- Needed: 1,000 a year, for the rotatable end of a CF40 vacuum connection. The part seals against a copper gasket while a separate ring takes the bolts.
- Datum: the mating plane; depths run back from it.
- Gasket: 2 mm thick, its near surface 1 mm deep. The standard asks for a sealing edge on 41.9 mm, 0.65 mm deep, with a 20° outer flank.
- Ring: its recess is 48.3 mm across and 7 mm deep, with a 0.2 mm corner radius. The recess floor, open inside 39.3 mm, pushes this part forward with 60 kN. The ring must turn freely when unbolted.
- Tube: 304 stainless, 38.1 mm outside, 35 mm bore, 0.3 mm end chamfer, its end 5 mm deep. The joint is made from the vacuum side.
- Service: ultra-high vacuum, bakes to 450 °C.

The bolt load enters at the back and leaves through the edge, so the two should lie nearly in line. The seat runs from 39.3 to 47.5 mm across. Its middle, at 43.4 mm, is only 0.75 mm outside the edge, which keeps the twist small. The pressure is 60,000 / 560 = 107 MPa, against 205 at yield for cold 304, which also welds to the tube. The bake is the tighter case: at 450 °C yield falls to about 100 MPa, while the steel's stiffness, and with it the bolt load, drops by a sixth, to 50 kN or 89 MPa. The seat holds, with little to spare.

The rim is 48.1 mm, which gives 0.2 mm of play in the ring. A 0.3 mm chamfer at the back clears the recess's corner.

The part is turned from 50 mm bar. The edge comes last, with soft jaws on the rim, and the 20° flank runs right out to that rim, so the tool leaves freely. A 0.1 mm flat on the tip lets its height be gauged.

A socket 2 mm deep holds the tube. The 36 mm throat leaves 0.5 mm of the tube's end bare, to be melted into the corner from inside.

The part in CadQuery (millimetres):

```python
"""Knife-edge insert."""

import cadquery as cq
from math import radians, tan

TUBE_D = 38.1
THROAT_D = 36  # bares a lip of the tube's end for the weld
SETBACK = 5  # from the mating plane to the tube's end
SOCKET_D = TUBE_D + 0.1
LEAD_IN = 0.3  # chamfer where one piece enters another
EDGE_BREAK = 0.2  # at the mouths of holes and bores
ROOT_R = 0.2  # in turned corners
RECESS_D = 48.3  # wall round the copper gasket
KNIFE_D = 41.9
KNIFE_DEPTH = 0.65
KNIFE_FLAT = 0.1  # on the tip, where its height is gauged; no edge break
KNIFE_ANGLE = 20  # of the outer flank to the face; turned, with no radial marks
STEP_D = KNIFE_D - KNIFE_FLAT
FLANK_D = KNIFE_D + KNIFE_FLAT
FLOOR_DEPTH = 1.2  # inside the knife edge
SEAT_DEPTH = 7  # where the ring's lip bears on the insert
INSERT_D = RECESS_D - 0.2  # still free in the ring after welding


def flank_depth(d):
    """Depth of the knife edge's sloping flank at diameter d."""
    return KNIFE_DEPTH + (d - FLANK_D) / 2 * tan(radians(KNIFE_ANGLE))


def circles(*rims):
    """Filter for the circular edges given as (diameter, height)."""
    return lambda e: e.geomType() == "CIRCLE" and any(
        abs(2 * e.radius() - d) < 0.001 and abs(e.Center().z - z) < 0.001 for d, z in rims)


result = (
    cq.Workplane("XZ")
    .polyline([
        (STEP_D / 2, KNIFE_DEPTH), (FLANK_D / 2, KNIFE_DEPTH),
        (INSERT_D / 2, flank_depth(INSERT_D)), (INSERT_D / 2, SEAT_DEPTH),
        (SOCKET_D / 2, SEAT_DEPTH), (SOCKET_D / 2, SETBACK),
        (THROAT_D / 2, SETBACK), (THROAT_D / 2, FLOOR_DEPTH),
        (STEP_D / 2, FLOOR_DEPTH),
    ])
    .close()
    .revolve(360, (0, 0, 0), (0, 1, 0))
    .edges().filter(circles((STEP_D, FLOOR_DEPTH), (SOCKET_D, SETBACK))).fillet(ROOT_R)
    .edges().filter(circles((THROAT_D, FLOOR_DEPTH))).chamfer(EDGE_BREAK)
    .edges().filter(circles((INSERT_D, SEAT_DEPTH))).chamfer(LEAD_IN)
    .edges().filter(circles((SOCKET_D, SEAT_DEPTH))).chamfer(EDGE_BREAK)
)
```
